- One of a pair of bars that push the carriage of a potato cutter when its lever is swung.
- Datum: the axis of the lever's pin. The carriage's pin lies parallel to it, 190.7 mm away.
- Both pins are 7.9 mm thick and turn freely in the bar.
- The pair straddles a lever boss 26.5 mm wide and a bracket 27 mm wide.
- Load per bar, when someone forces the lever: 1,700 N in compression, 2,110 N in tension.
- Wet, salty, washed by hand; no edges that cut fingers.
- 40,000 a year, two to each cutter.

A long bar in compression fails by buckling, so that sets the thickness. In strip 18 × 4 mm the weak axis has 96 mm⁴, and with pinned ends 190.7 mm apart it buckles at about 5,000 N, about three times the compression. At 3 mm it would be about 2,100 N, too near for a bar that may be slightly bent.

The shape is a plain slot outline stamped from stainless 304. Both holes are pierced at one station, so their distance comes from the tool and the two bars of a pair match. The holes are 8.1 mm, 0.2 mm over the pins. The round ends leave 4.95 mm of metal round each hole, more than the thickness, so piercing doesn't bulge the edge. Tumbling takes off the burrs, and passivating guards against salt.

Nothing calls for a bend or an offset: the bars run straight beside boss and bracket.

CAD program (FreeCAD, mm):

```python
"""Link."""

from math import cos, dist, radians, sin

import FreeCAD as App
import Part
from FreeCAD import Vector

ROD_Z = 127
FRAME_Y = 264
STAND_T = 20
PIVOT_Y = -38
PIVOT_Z = 40.5
PLATE_T = 10
EAR_OUT = 20
LEVER_ANGLE = 53
CRANK = 102
LINK_T = 4
LINK_W = 18
PIN_HOLE_D = 8
PIN_PLAY = 0.1
STAND_Y = FRAME_Y - STAND_T  # the carriage stops here
LEVER_PIN = (PIVOT_Y + CRANK * cos(radians(LEVER_ANGLE)), PIVOT_Z + CRANK * sin(radians(LEVER_ANGLE)))
MOUNT_PIN = (STAND_Y - PLATE_T - EAR_OUT, ROD_Z)
LINK_L = dist(LEVER_PIN, MOUNT_PIN)
PIN_D = PIN_HOLE_D - PIN_PLAY

r = LINK_W / 2
outline = Part.Wire([
    Part.LineSegment(Vector(0, -r, 0), Vector(LINK_L, -r, 0)).toShape(),
    Part.Arc(Vector(LINK_L, -r, 0), Vector(LINK_L + r, 0, 0), Vector(LINK_L, r, 0)).toShape(),
    Part.LineSegment(Vector(LINK_L, r, 0), Vector(0, r, 0)).toShape(),
    Part.Arc(Vector(0, r, 0), Vector(-r, 0, 0), Vector(0, -r, 0)).toShape(),
])
link = Part.Face(outline).extrude(Vector(0, 0, LINK_T))

holes = [
    Part.makeCylinder(PIN_D / 2 + PIN_PLAY, LINK_T + 2, Vector(x, 0, -1))
    for x in (0, LINK_L)
]
result = link.cut(holes)
Part.show(result)
```
